Please design the slider that carries an engraver's spindle up and down. All places are from the vertical screw's axis.

Two 8 mm rods stand 19 mm to each side, with one ball bush each, 15 mm outside and 30 mm long. The spindle's steel sleeve is 45 mm across and 34 mm long, centred 43 mm ahead; it must come out for service and gets warm. The shelves above and below are 80 mm apart, and I need 40 mm of travel. A wall stands 19 mm behind. A 14 mm coupling hangs 2 mm below the upper shelf. Two motor screws, 15.5 mm ahead and 15.5 mm to each side, are reached from below through this part.

It also holds a fixed brass nut (22 mm flange, 13 mm flats) and a sliding one with a 16 mm spring. The cutter brings 20 N, 67 mm below the underside. 3,000 a year.

A split ring with one screw lets the spindle out with a screwdriver. I mould the whole slider in ABS, then bore the spindle's and bushes' seats.

A height of 34 mm takes the bushes with 2 mm at each end, grips the full sleeve and leaves 46 mm of travel. The bushes go in from above and stop on a lip. A recess 16 mm across and 2.5 mm deep clears the coupling, and two 4 mm holes let the driver through.

The slit is 1.6 mm wide. An M4 screw crosses it 25.5 mm from the spindle's axis, close outside the bore. At 0.3 N m it pinches with 0.3 / (0.2 x 0.004) = 375 N, or 13 MPa under the nut. As an ideal strap with friction of 0.2, that holds 470 N. ABS settles when warm, so the screw needs tightening again after the first hour.

The underside is cored into bays between 2 mm ribs, and a slot splits the jaw into two walls that lead the pinch into the ring.

CAD program (CadQuery, mm):

```python
"""Spindle clamp."""

import math
import cadquery as cq

LEAD_IN = 0.5
PRESS = 0.08  # by which a bored or reamed seat in plastic is smaller than its bush or bearing
WALL = 2.5
RIB = 2
SKIN = 3  # over a cored pocket
CORE_DRAFT = 0.6  # of pockets, slides and the clamp's sides
ROOT = 1  # radius at a pocket's floor
Z_ROD_PITCH = 38
Z_BUSH_D, Z_BUSH_L = 15, 30
SPINDLE_AHEAD = 43  # spindle ahead of the Z screw
NUT_FLANGE_D = 22
NUT_FLATS = 13
NUT_BARREL_D = 10.2
NUT_HOLES = 16
NUT_PLAY = 0.4  # of the pockets, at their floors
NUT_SUNK = 6
NUT_WALL = 6  # between the two pockets
NUT_WALL_PIN = 2.4  # these core that wall where it meets the outer ones
NUT_WALL_PINS = [(15, 10), (6, 15)]  # two grids, along the flats and across them
NUT_PILOT = 2.4  # for 2.9 tapping screws
MOTOR_HOLES = 31
CARRIAGE_W = 58
TUBE_WALL = 1.7  # round a bush or a nut
DRIVER_HOLE = 4  # the way to the two motor screws, through the clamp
CLAMP_H = 34
CLAMP_BACK = 14.3
CLAMP_NOSE = 28
CLAMP_CHAMFER = 15
CLAMP_SLIT = 1.6
CLAMP_NUT_ROOM = 17.8  # the fixed nut's pocket is so wide
CLAMP_COUPLING_ROOM = (16, 2.5)  # at the top of the stroke
Z_BUSH_LIP = (CLAMP_H - Z_BUSH_L) / 2
PINCH_X = 25.5
PINCH_HOLE = 4.2
PINCH_HEAD_AT = 9.5
PINCH_HEAD_ROOM = 8.4
PINCH_NUT_AT = 11.5
PINCH_NUT_ROOM = (7.3, 4)  # across flats, thick
PINCH_HEAD_RIB = 4
JAW_SLOT = (18, 3.2, 1)  # leaves the jaw two walls, which lead the pinch into the ring: long, wide, from the chamfer's middle toward the screw
PINCH_NUT_RIB = 5  # the nut is sunk into it, and can't turn
SPINDLE_SLEEVE_D = 45
Z_RODS = [(-Z_ROD_PITCH / 2, 0), (Z_ROD_PITCH / 2, 0)]


def bore(d, depth, lead_in=LEAD_IN):
    """A flat-bottomed hole with a lead-in; its mouth is at the origin and it runs up."""
    profile = [(0, 0), (d / 2 + lead_in, 0), (d / 2, lead_in), (d / 2, depth), (0, depth)]
    return cq.Workplane("XZ").polyline(profile).close().revolve(360, (0, 0, 0), (0, 1, 0))


def both_sides(half):
    return [*half, *[(-u, v) for u, v in reversed(half)]]


def lean(height, degrees=CORE_DRAFT):
    """How far a drafted face moves aside over its height."""
    return height * math.tan(math.radians(degrees))


def cored(mouths, depth, root=ROOT):
    """The rooms that drafted cores leave above the sketch mouths, with rounded floors."""
    rooms = cq.Workplane("XY").placeSketch(mouths).extrude(depth, taper=CORE_DRAFT)
    return rooms.faces(">Z").edges().fillet(root)


def oval(z, d, flats, up=1):
    """A circle between two flats that run along Y."""
    plane = cq.Plane(origin=(0, 0, z), xDir=(0, 1, 0), normal=(0, 0, up))
    r, v = d / 2, flats / 2
    u = math.sqrt(r**2 - v**2)
    return (
        cq.Workplane(plane)
        .moveTo(u, -v)
        .threePointArc((r, 0), (u, v))
        .lineTo(-u, v)
        .threePointArc((-r, 0), (-u, -v))
        .close()
    )


def pin_holes(points, d, depth, beyond=1):
    """Drafted holes up into the wall between the nuts, d across at its face; they begin so far below it."""
    return (
        cq.Workplane("XY", origin=(0, 0, NUT_SUNK - beyond))
        .pushPoints(points)
        .circle(d / 2 + lean(beyond))
        .extrude(depth + beyond, taper=CORE_DRAFT)
    )


def cut_nut_pockets(body):
    """Two drafted oval pockets and the wall between them: the fixed nut goes in at the underside, and the sprung one from the top."""
    for z, up, depth, flats in (
        (0, 1, NUT_SUNK, CLAMP_NUT_ROOM),
        (CLAMP_H, -1, CLAMP_H - NUT_SUNK - NUT_WALL, NUT_FLATS + NUT_PLAY),
    ):
        mouth = oval(z, NUT_FLANGE_D + NUT_PLAY + 2 * lean(depth), flats + 2 * lean(depth), up)
        body = body.cut(mouth.extrude(depth, taper=CORE_DRAFT))
    # the barrel's way and the pilot holes run out into the upper pocket
    body = body.cut(pin_holes([(0, 0)], NUT_BARREL_D + NUT_PLAY + 2 * lean(NUT_WALL), NUT_WALL + 1))
    body = body.cut(pin_holes([(0, -NUT_HOLES / 2), (0, NUT_HOLES / 2)], NUT_PILOT, NUT_WALL + 1))
    for along, across in NUT_WALL_PINS:
        points = [(i * across / 2, j * along / 2) for i in (-1, 1) for j in (-1, 1)]
        body = body.cut(pin_holes(points, NUT_WALL_PIN, NUT_WALL - RIB))
    return body


def clamp_plan(wall=0):
    """The outline at the underside, or what lies so far inside it."""
    side, nose = CARRIAGE_W / 2, -SPINDLE_AHEAD - CLAMP_NOSE
    plan = both_sides([(side - CLAMP_CHAMFER, nose), (side, nose + CLAMP_CHAMFER), (side, CLAMP_BACK)])
    return cq.Workplane("XY").polyline(plan).close().offset2D(lean(CLAMP_H / 2) - wall, "intersection")


def clamp_rooms():
    """Open to the underside: bays between the ribs that grip the motor, a slot in the jaw, and rooms round the tubes of the bushes and the nuts."""
    side, bore_r = CARRIAGE_W / 2, SPINDLE_SLEEVE_D / 2
    nut_rib, nut_tube = PINCH_NUT_AT - SKIN - SPINDLE_AHEAD, Z_ROD_PITCH - Z_BUSH_D - 2 * TUBE_WALL + NUT_PLAY
    corners = [(-side, 0), (-side, CLAMP_CHAMFER - CLAMP_NOSE), (CLAMP_CHAMFER - side, -CLAMP_NOSE), (0, -CLAMP_NOSE), (side - CLAMP_CHAMFER, -CLAMP_NOSE)]
    jaw_end, (slot_l, slot_w, slot_at) = PINCH_HEAD_RIB - PINCH_HEAD_AT, JAW_SLOT
    jaw = [(0, 0), corners[-1], (side, -CLAMP_NOSE), (side, jaw_end), (side / 2, jaw_end), (0, 0)]
    jaw_face = cq.Location((side - CLAMP_CHAMFER / 2, CLAMP_CHAMFER / 2 - CLAMP_NOSE - SPINDLE_AHEAD, 0), (0, 0, 1), 45)
    spindle = cq.Location((0, -SPINDLE_AHEAD, 0))
    ribs = [
        spindle * cq.Location((0, 0, 0), (0, 0, 1), math.degrees(math.atan2(y, x))) * cq.Location((side, 0, 0))
        for x, y in corners
    ]
    inside = clamp_plan(WALL).val()

    bays = (
        cq.Sketch()
        .push([(0, nut_rib - CLAMP_NOSE)])
        .rect(2 * side, 2 * CLAMP_NOSE)
        .reset()
        .face(inside, mode="i")
        .push([spindle])
        .polygon(jaw, mode="s")
        .circle(bore_r - 2 * SKIN, mode="s")
        .reset()
        .push(ribs)
        .rect(2 * side, RIB, mode="s")
        .reset()
        .clean()
        .vertices()
        .fillet(ROOT)
        .reset()
        .push([jaw_face * cq.Location((slot_at, WALL + slot_w / 2 - lean(CLAMP_H / 2), 0))])
        .slot(slot_l - slot_w, slot_w)
        .reset()
    )
    cells = (
        cq.Sketch()
        .push([(0, nut_rib + PINCH_NUT_RIB + SPINDLE_AHEAD)])
        .rect(2 * side, 2 * SPINDLE_AHEAD)
        .reset()
        .face(inside, mode="i")
        .push([spindle])
        .circle(bore_r + WALL, mode="s")
        .reset()
        .push(Z_RODS)
        .circle(Z_BUSH_D / 2 + TUBE_WALL, mode="s")
        .reset()
        .face(oval(0, NUT_FLANGE_D + NUT_PLAY + 2 * TUBE_WALL, nut_tube).val(), mode="s")
        .rect(RIB, 2 * SPINDLE_AHEAD, mode="s")
        .clean()
        .vertices()
        .fillet(ROOT)
        .reset()
    )
    return [cored(mouths, CLAMP_H - SKIN, ROOT / 2) for mouths in (bays, cells)]


def pinch_way(beyond=1):
    """The screw's counterbore and hole; they begin so far beyond the nose."""
    length, depth = CLAMP_NOSE - PINCH_HEAD_AT + beyond, PINCH_HEAD_AT + PINCH_NUT_AT + PINCH_NUT_ROOM[1] + 1
    seat = cq.Vector(PINCH_X, -SPINDLE_AHEAD - PINCH_HEAD_AT, CLAMP_H / 2)
    head = cq.Solid.makeCone(PINCH_HEAD_ROOM / 2, PINCH_HEAD_ROOM / 2 + lean(length), length, seat, cq.Vector(0, -1, 0))
    hole = cq.Solid.makeCone(PINCH_HOLE / 2 + lean(depth), PINCH_HOLE / 2, depth, seat, cq.Vector(0, 1, 0))
    return cq.Workplane(obj=head).union(cq.Workplane(obj=hole))


def pinch_openings(beyond=1):
    """The slit and the nut's window, both drafted toward the right side; they end so far beyond it."""
    flats, thick = PINCH_NUT_ROOM
    reach, corner = CARRIAGE_W / 2 + beyond - PINCH_X, flats / 2 / math.cos(math.radians(30))
    slit = [(CLAMP_SLIT / 2 + lean(x - PINCH_X), x) for x in (SPINDLE_SLEEVE_D / 2 - 1, PINCH_X + reach)]
    half = [(corner / 2, -flats / 2), (corner, 0), (corner + lean(reach), reach)]
    window = (
        cq.Workplane("XZ", origin=(PINCH_X, PINCH_NUT_AT - SPINDLE_AHEAD, CLAMP_H / 2))
        .polyline([(x, z) for z, x in both_sides(half)])
        .close()
        .extrude(-thick)
    )
    return (
        cq.Workplane("XY")
        .polyline([(x, y - SPINDLE_AHEAD) for y, x in both_sides(slit)])
        .close()
        .extrude(CLAMP_H)
        .union(window)
    )


def clamp_body():
    """The origin is on the Z screw, in the underside."""
    body = clamp_plan().extrude(CLAMP_H, taper=CORE_DRAFT)
    for rooms in clamp_rooms():
        body = body.cut(rooms)
    body = cut_nut_pockets(body)
    top = cq.Workplane("XY", origin=(0, 0, CLAMP_H))
    body = body.copyWorkplane(top).pushPoints(Z_RODS).hole(Z_BUSH_D - 3)
    body = body.copyWorkplane(top).pushPoints([(0, 0)]).hole(*CLAMP_COUPLING_ROOM)
    motor_screws = [(x, -MOTOR_HOLES / 2) for x in (-MOTOR_HOLES / 2, MOTOR_HOLES / 2)]
    body = body.copyWorkplane(top).pushPoints(motor_screws).hole(DRIVER_HOLE)
    return body.cut(pinch_way()).cut(pinch_openings())


clamp = clamp_body().cut(bore(SPINDLE_SLEEVE_D, CLAMP_H).translate((0, -SPINDLE_AHEAD, 0)))
bush_seat = bore(Z_BUSH_D - PRESS, CLAMP_H - Z_BUSH_LIP).rotate((0, 0, 0), (1, 0, 0), 180)
for x, y in Z_RODS:
    clamp = clamp.cut(bush_seat.translate((x, y, CLAMP_H)))

result = clamp
```
